- Takes the play out of a pair of output bearings. Spreading their outer rings apart loads the balls.
- It lies between the lower bearing's outer ring and a step in the ring gear. The gap is nominally 0.3 mm and differs from unit to unit by hundredths.
- Bearing below: 25 mm outside. Its outer ring's face runs inward to r 11.9; its inner ring turns, up to r 10.6.
- Ring gear: seat bore 25.02 mm. The step above is the end of its teeth, whose tips are at r 11.19.
- An 840 N static push passes through it.
- It must go in and out by hand while the fit is tried.
- Greased, up to 80 °C.
- One per actuator, 1,500 a year, each matched to its unit.

Thickness is the whole function, so this is a flat ring that can be ground to suit. It is turned from tempered 42CrMo4 and ground on its faces, in steps of 0.01 mm round the nominal 0.3 mm. Each step is tried in the unit before anything is bonded.

The outside is 24.96 mm, 0.03 mm a side smaller than the seat, so the shim drops in and comes out without tools. The bore is 22.28 mm. That covers the ends of the ring gear's teeth and still leaves 0.54 mm to the turning inner ring.

The push crosses the face of the bearing's outer ring, about 40 mm²: 840/40 = 21 MPa. That is far too little to flatten steel, so the setting lasts. The edges are left square, because a chamfer would take a good part of so thin a ring.

CAD program (build123d, mm):

```python
"""Large preload shim. Lies on the lower bearing's outer ring, and takes the play out of both output bearings. It is ground in steps of 0.01,
and tried with the bare back plate, which slides in and out by hand, before planets and adhesive go in."""

from build123d import *

SEAT = 0.002  # in the output bearings' inner rings, js5: thin rings bear no more
CLOSE = 0.01  # slid in by hand: the bearings' outer rings, the planet pins' free ends, the carrier's tenons, the rotor's journal
SLIP = 0.02  # slid on or bonded
STATOR_GAP = 0.05  # bonded in the cage's bore, which closes as the flange is shrunk on
EDGE, LEAD_IN = 0.2, 0.3
ROOM = 0.3  # between what turns and what stands
STACK_LEDGE = 0.45
FLOOR = 1.5
LAMINATION = 0.35
SHOE = 0.5
EPOXY, ENAMEL = 0.08, 0.025  # the slot coat; the wire's enamel, on its diameter
WIRE_GAP = 0.02
RIM_WIDTH = 0.8
MAGNET_SHARE = 0.9
MAGNET_OVERHANG = 0.3
BACK_IRON = 1.0
IRON_LIP = 0.5
MAGNET_TAIL = 0.8  # the magnets reach past the back iron's end, down to the Hall sensors
MODULE = 0.3
TIP_RELIEF = 0.06  # keeps the ring's tips out of the planets' root fillets
PLANETS, PLANET_WIDTH, PLANET_PLAY = 3, 5.0, 0.05
PIN_GRIP = 1.6
SHIM = 0.2
SHOULDER, PRELOAD_SHIM, PLATE = 0.6, 0.3, 3.5
TENON = 1.0
RING_FLANGE = 1.3
SUN_BEARING = (3, 6, 2.5)
ET2216, ET2520 = (16, 22, 4), (20, 25, 4)
HUB_WALL = 0.7
ROTOR_COVER = 0.3
BOARD = 0.6
LEAD_SLOT = (4.8, 1.6)


class Unit:
    """What follows from a size's own numbers."""

    def __init__(self):
        self.home = Location((*self.at, 0))
        # Levels, from the rear cover's floor up
        self.floor_top = self.belly_z + FLOOR
        self.ring_z = self.floor_top - BOARD
        self.ring_flange_top = self.ring_z + RING_FLANGE
        self.lower_bearing_z = self.ring_z + 0.2
        self.shim_z = self.lower_bearing_z + self.bearing[2]
        self.carrier_z = self.shim_z + PRELOAD_SHIM
        self.planet_z = self.carrier_z + SHIM + PLANET_PLAY
        self.plate_z = self.planet_z + PLANET_WIDTH + PLANET_PLAY + SHIM
        self.plate_top, self.tenon_top = self.plate_z + PLATE, self.plate_z + TENON
        self.ring_top = self.plate_z + self.bearing[2]
        self.pin_z = self.carrier_z - PIN_GRIP
        self.sun_bearing_z = self.carrier_z - SUN_BEARING[2]
        self.rotor_bearing_z = self.plate_z + 0.4
        self.hub_z = self.ring_top + SHOULDER + ROOM
        self.hub_floor = self.plate_top + ROOM + HUB_WALL
        self.sun_z, self.sun_top = self.sun_bearing_z + 0.1, self.hub_floor - 0.1
        self.iron_top = self.deck - ROTOR_COVER
        self.magnet_z = self.ring_flange_top + ROOM
        self.iron_z = self.magnet_z + MAGNET_TAIL
        self.stack_z = self.iron_z + MAGNET_OVERHANG
        self.stack_top = self.stack_z + self.laminations * LAMINATION
        self.magnet_top = self.stack_top + MAGNET_OVERHANG
        self.cage_bottom = min(self.stack_z - 0.6, self.flange_z - 0.7)
        self.lead_z = self.stack_top + LEAD_SLOT[1] / 2 + 0.8
        # Radii, from the gears out
        self.sun, self.planet, self.ring = self.teeth
        self.pin_r = MODULE * (self.sun + self.planet) / 2
        self.sun_tip, self.planet_tip = tip_radius(self.sun, self.shift), tip_radius(self.planet, -self.shift)
        self.planet_room = self.planet_tip + 0.2
        self.ring_bore_r = MODULE * (self.ring / 2 - 1 - self.shift) + TIP_RELIEF
        self.spigot_r = self.bearing[0] / 2 + SEAT
        self.shoulder_r = self.bearing[0] / 2 + SHOULDER
        self.pillar_r, self.pillar_inner_r = self.bearing[0] / 2 - 0.1, self.pin_r * 0.6
        self.tenon_r = self.socket_d / 2 - CLOSE
        self.board_r = self.ring_r + 0.1
        self.magnet_r = self.stator_r - self.air_gap
        self.iron_r = self.magnet_r - self.magnet - SLIP
        self.iron_bore_r = self.iron_r - BACK_IRON
        self.lip_r = self.iron_bore_r - IRON_LIP
        self.cover_screw_r = (self.hub_r + 0.05 + self.head_r) / 2
        self.shoe_r = self.stator_r + SHOE
        self.rim_r = self.slot_r + RIM_WIDTH
        self.yoke_r = self.cage_bore_r - STATOR_GAP
        self.ledge_r = self.cage_bore_r - STACK_LEDGE
        self.cover_r = self.flange_r + self.cover_proud
        self.flat_r = rim_radius(self, self.rear) - 0.7  # seat of the lead clip
        # A coil: its two layers' distances from the tooth's middle, and the level at which its half-round heads begin
        self.wire_pitch = self.wire + ENAMEL
        self.layers = [self.tooth / 2 + EPOXY + self.wire_pitch / 2 + k * (self.wire + WIRE_GAP) for k in range(2)]
        self.coil_half = self.layers[1] + self.wire / 2
        self.head_z = self.coil_top - self.coil_half
        # Angles
        self.slots = len(self.winding)
        self.slot_pitch = 360 / self.slots
        self.tooth_angles = around(self.slots, self.tooth_angle)
        self.key_angle = self.tooth_angles[self.key_tooth]
        self.lead_slot = self.tooth_angles[self.lead_tooth] + self.slot_pitch / 2  # the stator's slot behind the leads' way out
        self.thermistor_slot = self.lead_slot - 2 * self.slot_pitch
        self.magnet_arc = MAGNET_SHARE * 360 / self.poles
        meshes = self.sun + self.ring  # a planet fits in at so many places round the sun
        self.planet_angles = [self.hub_angle + round(k * meshes / PLANETS) * 360 / meshes for k in range(PLANETS)]
        self.pillar_angles = [(a + b) / 2 for a, b in zip(self.planet_angles, [*self.planet_angles[1:], self.hub_angle + 360])]


def around(count, first=0):
    return [first + k * 360 / count for k in range(count)]


def tip_radius(teeth, shift):
    return MODULE * (teeth / 2 + 1 + shift)


def rim_radius(s, angle):
    return s.pad_r if any((angle - start) % 360 < end - start for start, end in s.pads) else s.flange_r


class Large(Unit):
    name, at, length, grams = "Large", (39.8, 0), 22.5, 190
    rated, peak, no_load_rpm = 2.5, 7.5, 320
    # Base: pads, tabs and feet run from one angle to another, tabs and feet to a level
    flange_r, pad_r, cover_proud, foot_r = 30.9, 32.1, 0.1, 29.2
    cover_z, flange_z, flange_top = 3.2, 4.2, 9.8
    pads, cover_pads, run_outs = [(-141, -122), (-67, -50), (39, 58), (113, 130)], [], ()
    tabs = [(-115, -87, 5.7), (-87, -70, 4.7), (-44, 2, 5.8), (68, 112, 5.7), (164, 198, 5.8), (198, 215, 4.7)]
    feet = [(-115, -109, 1.7), (-28, -22, 1.7), (97, 103, 1.7), (150, 156, 1.7)]
    post_r, posts, threaded_posts, bushes = 28.7, (-131, 49), (-61, 119), (-131, 49)
    side_post_r, side_posts, studs = 28.45, (-8, 170), (-73, 107)
    hole_r, cover_screws, m3_holes = 28.8, (-180, -144, -95, -18, 34, 93, 140), ()
    mounts = (-123, -49, 57, 131)
    side_screws, side_screw_z, side_screw_l = (-55.5, 42, 124.5), 7.4, 6
    belly_r, belly_z, belly_edge = 25.8, 1.7, 0
    # Cage and orange ring. Windows are (angle, width), each with its like opposite; the leads leave in place of one
    cage_r, cage_bore_r, cage_z, cage_top, orange_r, orange_hole, seam = 26.25, 23.55, 12.5, 20.9, 26.5, None, None
    skirt_r, register_r = 25.85, 24.45
    bore_edge = EDGE
    windows = [(-101, 7.6), (-80, 7.8), (-56, 5.8), (-41, 4.7), (-25.5, 6.0), (-9, 5.4), (10, 8.4), (30, 5.6), (44, 3.5), (59, 6.8)]
    window_z, window_top, stepped, rear, vents, vent_z = 13.3, 18.7, (-80,), 79, (-68.5, 111.5), 19.6
    top_holes = (-172, -153, -128, -109, -90, -72, -50, -28, -5, 11, 32, 53, 72, 91, 108, 131, 142, 153, 171)
    top_hole_d, spot_holes, top_pockets, top_notches = 1.6, (), (22,), (-18,)
    # Hub
    hub_r, hub_bore_r, hub_circle, hub_angle, pilot_ring_h = 13.8, 6.7, 20, -92, 1.7
    deck, head_r, cover_screw_angle, cover_seam = 20.3, 15.7, -88, -96
    # Stator
    tooth_angle, stator_r, slot_r, coil_top, wire, turns = -96.5, 16.1, 22.25, 20.2, 0.5, 20
    winding, parallel = "AaAaACcCcCBbBbaAaAacCcCBbBbB", {2: 16}  # lower case: connected the other way round
    laminations, tooth, slot_mouth, key_tooth, lead_tooth = 27, 1.4, 1.2, 9, 13
    # Rotor and gears
    poles, air_gap, magnet = 30, 0.25, 1.05
    teeth, shift, bearing = (11, 33, 77), 0.4, ET2520
    ring_r, ring_screw_r, ring_flange_r = 13.55, 15.0, 16.3
    pillar_screw_r, pillar_thread, socket_d = 7.9, 2.0, 3.0
    output_circle, output_thread, output_depth = 15, 2.5, 5.0


class Small(Unit):
    name, at, length, grams = "Small", (-23.9, -3), 20.5, 140
    rated, peak, no_load_rpm = 1.8, 5.5, 330
    # Base
    flange_r, pad_r, cover_proud, foot_r = 26.5, 27.4, 0.1, 26.6
    cover_z, flange_z, flange_top = 3.8, 4.6, 9.3
    pads = cover_pads = [(-76, 266)]
    run_outs = (-91,)  # a flat by which the rim runs smoothly into its one relief
    tabs = [(-142.5, -129, 6.7), (-98.5, -96, 6.3), (-96, -77, 5.5), (-40, -23, 6.4), (60, 77, 6.4), (185, 197, 6.4)]
    feet = [(-142.5, -139.5, 3.2), (-40, -34, 2.2), (60, 68, 2.2), (142, 150, 2.2)]
    post_r, posts, threaded_posts, bushes = 25.35, (-65, -12, 52, 135), (), ()
    side_post_r, side_posts, studs = None, (), ()
    hole_r, cover_screws, m3_holes = 25.0, (-139, -44, 15, 82, 157), (-110, 40, 179)
    mounts = ()
    side_screws, side_screw_z, side_screw_l = (-120, 31, 124), 7.1, 5
    belly_r, belly_z, belly_edge = 22.2, 0.2, 1.3
    # Cage and orange ring
    cage_r, cage_bore_r, cage_z, cage_top, orange_r, orange_hole, seam = 23.0, 20.7, 11.7, 18.5, 23.15, (-126.5, 1.0), (-126, -1.6)
    skirt_r, register_r = 22.7, 21.3
    bore_edge = LEAD_IN
    windows = [(-102, 7.6), (-80, 6.0), (-57, 4.4), (-45, 1.8), (-32, 5.6), (-1, 8.2), (21.5, 3.4), (38, 5.0), (54, 2.4)]
    window_z, window_top, stepped, rear, vents, vent_z = 12.3, 16.6, (), 100, (-67, 113), 17.5
    top_holes = (-170, -151, -119, -106, -71, -46, -24, -4, 14, 30, 40, 59, 79, 101, 153, 171)
    top_hole_d, spot_holes, top_pockets, top_notches = 1.4, (-89, 123), (-37, 133), (140,)
    # Hub
    hub_r, hub_bore_r, hub_circle, hub_angle, pilot_ring_h = 12.05, 5.95, 17.2, -90, 1.5
    deck, head_r, cover_screw_angle, cover_seam = 18.4, 13.9, -80, None
    # Stator
    tooth_angle, stator_r, slot_r, coil_top, wire, turns = -87, 14.3, 19.7, 18.1, 0.45, 19
    winding, parallel = "AaAacCcCcbBbBAaAacCcCBbBbB", {5: 18, 11: 24}
    laminations, tooth, slot_mouth, key_tooth, lead_tooth = 28, 1.5, 1.1, 8, 13
    # Rotor and gears
    poles, air_gap, magnet = 28, 0.2, 1.1
    teeth, shift, bearing = (14, 28, 70), 0.2, ET2216
    ring_r, ring_screw_r, ring_flange_r = 11.8, 13.2, 14.5
    pillar_screw_r, pillar_thread, socket_d = 6.2, 1.6, 2.5
    output_circle, output_thread, output_depth = 12, 2.0, 4.0


LARGE, SMALL = SIZES = Large(), Small()


def corners(section):
    """A section's points, with each chamfer opened into two."""
    points = []
    for before, here, after in zip(section[-1:] + section[:-1], section, section[1:] + section[:1]):
        at = Vector(*here[:2])
        ends = [at + (Vector(*p[:2]) - at).normalized() * here[2] for p in (before, after)] if len(here) > 2 else [at]
        points += [(p.X, p.Y) for p in ends]
    return points


def half_section(section):
    with BuildSketch(Plane.XZ) as sketch:
        Polygon(*corners(section), align=None)
    return sketch.sketch


def preload_shim_section(s):
    inner, outer = s.ring_bore_r - 0.05, s.bearing[1] / 2 - SLIP
    return [(inner, s.carrier_z), (outer, s.carrier_z), (outer, s.shim_z), (inner, s.shim_z)]


L = LARGE
s = L

with BuildPart() as shim:
    revolve(half_section(preload_shim_section(s)), Axis.Z)

result = shim.part
```
